A lever closes the gripping dies of our nail machine 763 times a minute, two shifts a day. Please design the bearing in its hub.

The hub is 29.8 mm wide, with a 30 mm bore. It turns on a fixed, hardened pin of 24.98 mm, between two cheeks 30 mm apart. The lever swings only 3.5°.

At each grip the pin presses with 15 kN on the side of the bore that faces the wire. Oil arrives from the opposite side, through a 5 mm drilling in the lever at the middle of the hub's width. It is metered, so little comes at a time.

No bearing change is planned in the first 12,000 hours. We build 120 machines a year, with one such bearing in each.

With a swing of 3.5° a rolling bearing would load the same few spots for its whole life, so I choose a plain bush. It is turned from CuAl10 bronze, which stands the repeated 15 kN. The pressure is 15,000 / (25 × 26.8) = 22 N/mm², with the oil groove's width taken off.

The outside is 30.07 mm, a press fit in the lever. Pressing closes the bore by about as much, so it is turned to 25.09 and ends near 25.02. That leaves 0.04 mm on the pin.

The bush is as long as the hub is wide, 29.8 mm, and uses all the width there is. A 4 mm hole at mid-length meets the lever's oil drilling, on the side that the pin doesn't load. From there a groove 3 mm wide takes the oil right round the pin. The outer edges have 0.5 mm chamfers, which lead the bush into the hub.

The model, in OpenSCAD:

```openscad
// Grip lever bush. Aluminium bronze, oiled through the lever: a grip of 15 kN presses on it with 22 N/mm2.

$fn = 96;

SLIP = 0.02;  // what the bore, once pressed in, has over the pin's nominal 25
TURNED_TIGHT = 0.07;
LEVER_W = 29.8;
GRIP_BUSH_OD = 30;
GRIP_PIN_D = 25;
eps = 0.01;

// A ring that stands on z = 0, chamfered at its outer edges.
module sleeve(od, bore, length, edge) {
    difference() {
        rotate_extrude()
            polygon([
                [0, 0],
                [od / 2 - edge, 0],
                [od / 2, edge],
                [od / 2, length - edge],
                [od / 2 - edge, length],
                [0, length]
            ]);
        translate([0, 0, -eps])
            cylinder(d = bore, h = length + 2 * eps);
    }
}

difference() {
    sleeve(GRIP_BUSH_OD + TURNED_TIGHT, GRIP_PIN_D + SLIP + TURNED_TIGHT, LEVER_W, 0.5);

    // oil groove
    translate([0, 0, LEVER_W / 2])
        cylinder(d = GRIP_PIN_D + 1.5, h = 3, center = true);

    // oil hole, through the +x wall only
    translate([0, 0, LEVER_W / 2])
        rotate([0, 90, 0])
            cylinder(d = 4, h = GRIP_BUSH_OD);
}
```
